Two hinged arms carry a belt drive to a knife that moves up and down. At their elbow one belt hands over to the next, and this shaft joins them. Positions run from the outer face of the first bearing.

- Double-row bearings, 15 x 32 x 13 mm, one in each arm: 0 to 13 mm and 48 to 61 mm. The arms swing about this shaft.
- Timing pulleys with 15 mm bores: 17.8 to 45.8 mm and 65.8 to 93.8 mm. Their M5 grub screws are at 41.3 and 89.3 mm.
- Speed 6,000 rpm; peak torque 6.9 N m.
- Each belt pulls with up to 600 N. The outer belt runs 21 mm outside the middle of the second bearing.
- The outer pulley must come off for a belt change.
- One per machine, 150 machines a year.

All four neighbours have 15 mm bores and slide on from one end, so steps would only get in the way. The shaft is plain, 93.8 mm long, and ends flush with the first bearing and the last pulley.

The outer belt bends it with 600 N x 21 mm = 12.6 N m, which is 38 MPa in a 15 mm section. The torque adds 10 MPa of shear. C45 is ample without hardening, since the bearings do the running.

I grind it centreless to 14.975 mm. The 0.025 mm of play is for retaining compound in the bearings, and it lets the pulleys slide on by hand, and the outer one off again.

Two flats, milled 1 mm deep with a 12.7 mm cutter, lie under the grub screws. They keep the pulleys from slipping, and any burr stays below the bore. Both face the same way, so they are milled in one clamping.

The part in CadQuery (millimetres):

```python
"""Elbow shaft, along z. The outer face of the first bearing, from which the brief's positions run, is at z = 75.2."""

import cadquery as cq

BOND = 0.025
LEAD = 0.5  # lead-in chamfer of seats and shafts
BEARING_6002 = (15, 32, 9)
QUILL_Y = (22, 123)
MOTOR_PLATE_Y = (59, 75)
PULLEY_LENGTH = 28
PULLEY_SCREW = 23.5
PULLEY_FLAT = 1
FLAT_W = 12.7
BEARING_3002 = (15, 32, 13)
ARM_PLAY = 0.2
ELBOW_D = BEARING_3002[0] - BOND
PIVOT_Y = (MOTOR_PLATE_Y[1], QUILL_Y[1])
PULLEY_Y = tuple(y + 18 for y in PIVOT_Y)


def pulley_flat(z):
    return (
        cq.Workplane("XY", origin=(BEARING_6002[0] / 2 - PULLEY_FLAT, 0, z + PULLEY_SCREW))
        .box(BEARING_6002[0], 2 * BEARING_6002[0], FLAT_W, centered=(False, True, True))
    )


shaft = (
    cq.Workplane("XY", origin=(0, 0, PIVOT_Y[0] + ARM_PLAY))
    .circle(ELBOW_D / 2)
    .extrude(PULLEY_Y[1] + PULLEY_LENGTH - PIVOT_Y[0] - ARM_PLAY)
    .faces("<Z or >Z")
    .edges()
    .chamfer(LEAD)
)
for y in PULLEY_Y:
    shaft = shaft.cut(pulley_flat(y))

result = shaft
```
